Three surge arresters in a 6 kV cable bay need a support that also earths them. It spans between two steel walls whose faces are 1097 mm apart, and is held by both.

From the middle of that span, the arresters' axes lie at -159.5, 40.5 and 240.5 mm, all at one height. Each arrester weighs 0.9 kg, stands out horizontally by 128 mm and has an M10 thread 24 mm deep in its foot. Busbars are bolted to the free ends. In a network fault they can push or pull any one arrester along its axis with 204 N.

The bolts must go in from behind. Surge current has to pass from each foot into the welded housing. Yearly need: 120.

A rolled channel, 80 x 30 with 4 mm walls, suits this: its flat back seats the arresters, and its open side leaves room for the bolt heads. It is S235, sawn to 1097 mm so that both ends meet the walls for welding.

With 204 N at mid-span, the bending moment is 204 x 1097 / 4 = 56 N m. The channel's weaker section modulus is about 1830 mm³, so the stress is 31 MPa.

Three 11 mm holes at the arresters' axes pass M10 bolts. Through the 4 mm back, a 25 mm bolt engages 21 mm of the 24 mm thread and does not bottom.

The rail is powder coated with the housing, but the seats under the arresters are masked. Bare steel there makes the earth path, with no separate leads.

The part in CadQuery (millimetres):

```python
"""Arrester rail."""

import cadquery as cq

MODULE_W = 2200
HALF_W = MODULE_W / 2
SKIN = 2
INNER_W = HALF_W - SKIN  # from the module's middle to the inside of its skin
POLE_PITCH = 200
POLES = (-POLE_PITCH, 0, POLE_PITCH)
POST_RAIL = (80, 30, 4)
ARRESTER_IN = 40  # toward +X from the cable bay's middle, which itself lies SKIN / 4 toward +X from the span's
CLEAR = {4: 4.5, 5: 5.5, 6: 6.6, 8: 9, 10: 11, 12: 13.5}


def channel(height, flange, wall, length):
    """Rolled channel along X, centred; its back at y = 0, its flanges toward +y."""
    inside = cq.Workplane("XY", origin=(0, wall, 0)).box(
        length, flange - wall, height - 2 * wall, centered=(True, False, True)
    )
    return (
        cq.Workplane("XY")
        .box(length, flange, height, centered=(True, False, True))
        .cut(inside)
    )


length = INNER_W - SKIN / 2
centres = [(x + ARRESTER_IN + SKIN / 4, 0) for x in POLES]

holes = (
    cq.Workplane("XZ")
    .pushPoints(centres)
    .circle(CLEAR[10] / 2)
    .extrude(-POST_RAIL[2])
)

result = channel(*POST_RAIL, length).cut(holes)
```
